- Front half of a small quadcopter's camera head, which the user tilts by hand in a window of the chin.
- Datum: the tilt axis; front is −y, z up, mm.
- Window: 15.4 wide at the bottom, 15.6 at the top.
- Bearings: a slot 2.0 wide on each side, from x 7.8 to 8.9.
- Stops: 60° down on the window's sill, whose edge lies at y +1.6, z −5.9. 7° up on the brow, which is at z +4.9 where y is −6.
- Camera module: 6.5 wide, 6.3 high, from y −6.1 to −2.9; lens 3.4 across.
- Rear half: meets this part at y 0, with two pegs 1.14 across at x ±5, 2.4 long. Each of its side walls has a round notch for a lug, of radius 1.8 about the tilt axis.
- Front plate: 12.6 x 6.2, its back at y −7.1.
- Load: a friction pad presses on the head with 2.5 N.
- 300,000 a year.

The two stops set the height. At 60° down, the sill's edge is 1.56 × cos 30° + 5.9 × sin 30° = 4.3 mm from the axis, measured square to the head's underside. So the housing is 4.25 mm from axis to underside. At 7° up, the edge behind its 0.8 mm front bevel rises to z 4.9 and meets the brow. A width of 15.0 mm leaves 0.2 to 0.3 mm a side.

It is an ABS moulding with 1.0 mm walls. The stubs are 1.8 mm across and 1.5 mm long, in one piece with the sides, on round lugs. The tool parts through their middle, so they need no slides. Each carries 1.25 N about 0.8 mm out: 1.0 N mm on 0.57 mm³, or 1.8 MPa.

Inside, a solid block on each side holds the hole for a peg. The gap between the blocks is 6.7 mm at the rear, and the draft narrows it to 6.57 mm at the module's front. A recess 0.3 mm deep in the front locates the plate, and the lens passes through a 3.5 mm hole.

The model, in build123d:

```python
"""Camera housing."""

from functools import cache
from build123d import *

LEAST_DRAFT = 0.6
PLAY = 0.1
CAMERA_HALF = 7.5
CAMERA_R = 4.25
CAMERA_REACH = 7.4
CAMERA_BEVEL = 0.8
FACE_SIZE = (12.6, 6.2)
FACE_SEAT = 7.1
LENS_D = 3.4
CAMERA_WALL = 1.0
STUB_R = 0.9
STUB_LENGTH = 1.5
MODULE_SIZE = (6.5, 6.3)
CAMERA_PEG_X = 5.0
PEG_D = 1.2
LUG_R = 1.7


def across(y):
    """A sketch plane across the aircraft at y, with x to the left side and z up; its normal points forward."""
    return Plane.XZ.offset(-y)


@cache
def make_camera_housing():
    front_wall = CAMERA_WALL - FACE_SEAT
    with BuildPart() as housing:
        for y, inset, corner in ((0, 0, 0.9), (CAMERA_BEVEL - CAMERA_REACH, 0.08, 0.85), (-CAMERA_REACH, CAMERA_BEVEL, 0.7)):
            with BuildSketch(across(y)):
                RectangleRounded(2 * (CAMERA_HALF - inset), 2 * (CAMERA_R - inset), corner)
        loft(ruled=True)
        with BuildSketch(across(0)):
            RectangleRounded(2 * (CAMERA_HALF - CAMERA_WALL), 2 * (CAMERA_R - CAMERA_WALL), 0.4)
            with GridLocations(MODULE_SIZE[0] + 0.2 + 5, 0, 2, 1):
                Rectangle(5, 3.2, mode=Mode.SUBTRACT)
        extrude(amount=-front_wall, taper=LEAST_DRAFT, mode=Mode.SUBTRACT)
        with BuildSketch(across(0)):
            with GridLocations(2 * CAMERA_PEG_X, 0, 2, 1):
                Circle(PEG_D / 2)
        extrude(amount=-front_wall, mode=Mode.SUBTRACT)
        with BuildSketch(across(-FACE_SEAT)):
            RectangleRounded(FACE_SIZE[0] + PLAY, FACE_SIZE[1] + PLAY, 0.6)
        extrude(amount=2, mode=Mode.SUBTRACT)
        with Locations(across(-FACE_SEAT)):
            Hole(LENS_D / 2 + PLAY / 2, CAMERA_WALL)
        # pivot stubs on round lugs
        with BuildSketch(Plane.YZ.offset(CAMERA_HALF)):
            Circle(LUG_R)
        lug = extrude(amount=-CAMERA_WALL)
        with BuildSketch(Plane.YZ.offset(CAMERA_HALF)):
            Circle(STUB_R)
        stub = extrude(amount=STUB_LENGTH)
        mirror([lug, stub], about=Plane.YZ)
    return housing.part


result = make_camera_housing()
```
